An electrical cabinet on a rail car stands on a rectangular frame, 1640 × 1050 outside, and this is its long front member. At each corner it meets an end member 80 wide and 80 high, above a leg 80 square that stands flush with the corner. The cabinet's weight goes into the end members, but a fitter may step on this one with 1.5 kN at mid-span. An alarm bar is screwed on top with two M6 screws, 45 and 715 from the middle toward one end. The frame is welded tight all round, and ten are needed a year.

To meet the ends and legs flush, this member is also 80 × 80: box section with a 5 wall, in S235. It is sawn to 1640 with a 45° mitre at each end. The mitres close the tubes, so no end caps are needed and no open end collects dust.

A step at mid-span gives 1.5 kN × 1.56 m/4 = 0.59 kN m, which is about 18 MPa in this section. The wall is there for welding and threads more than for strength.

The two M6 threads are cut straight into the top wall, where 5 mm gives five turns, enough for a light alarm. They go through, so they also let hot air out while the closed frame is being welded.

CAD program (FreeCAD, mm):

```python
"""Stand front. The alarm's threads also vent the frame as it is welded."""

import FreeCAD as App
import Part
from FreeCAD import Vector

SIDES = (-1, 1)
STAND = (1050, 1640)
STAND_TUBE = (80, 80, 5, 10)
RAIL_AT = [(size - STAND_TUBE[0]) / 2 for size in STAND]
ALARM_AT = (-RAIL_AT[0], 380)
ALARM_SCREWS = [(0, s * 335) for s in SIDES]


def about(centre, points):
    return [(centre[0] + x, centre[1] + y) for x, y in points]


def rounded_bar(width, height, corner, length, z):
    """A solid bar along x with rounded corners, its underside at z."""
    bar = Part.makeBox(length, width, height, Vector(-length / 2, -width / 2, z))
    long_edges = [e for e in bar.Edges if abs(e.tangentAt(e.FirstParameter).x) > 0.9]
    return bar.makeFillet(corner, long_edges)


def box_tube(section, length):
    """A length of box section along x, lying on z = 0."""
    width, height, wall, corner = section
    outer = rounded_bar(width, height, corner, length, 0)
    inner = rounded_bar(width - 2 * wall, height - 2 * wall, corner - wall, length + 2, wall)
    return outer.cut(inner)


ALARM_TAPS = [-y for _, y in about(ALARM_AT, ALARM_SCREWS)]
length = STAND[1]
taps = ALARM_TAPS

width, height, wall, _ = STAND_TUBE

# The ends are mitred at 45 degrees, full length along the -y side
long_half = length / 2 + 1
short_half = long_half - (width + 2)
y = width / 2 + 1
mitre = Part.Face(Part.makePolygon([
    Vector(-long_half, -y, -1),
    Vector(long_half, -y, -1),
    Vector(short_half, y, -1),
    Vector(-short_half, y, -1),
    Vector(-long_half, -y, -1),
])).extrude(Vector(0, 0, height + 2))
rail = box_tube(STAND_TUBE, length + 2).common(mitre)

for x in taps:
    rail = rail.cut(Part.makeCylinder(6 / 2, wall + 2, Vector(x, 0, height - wall - 1)))

result = rail.removeSplitter()
Part.show(result)
```
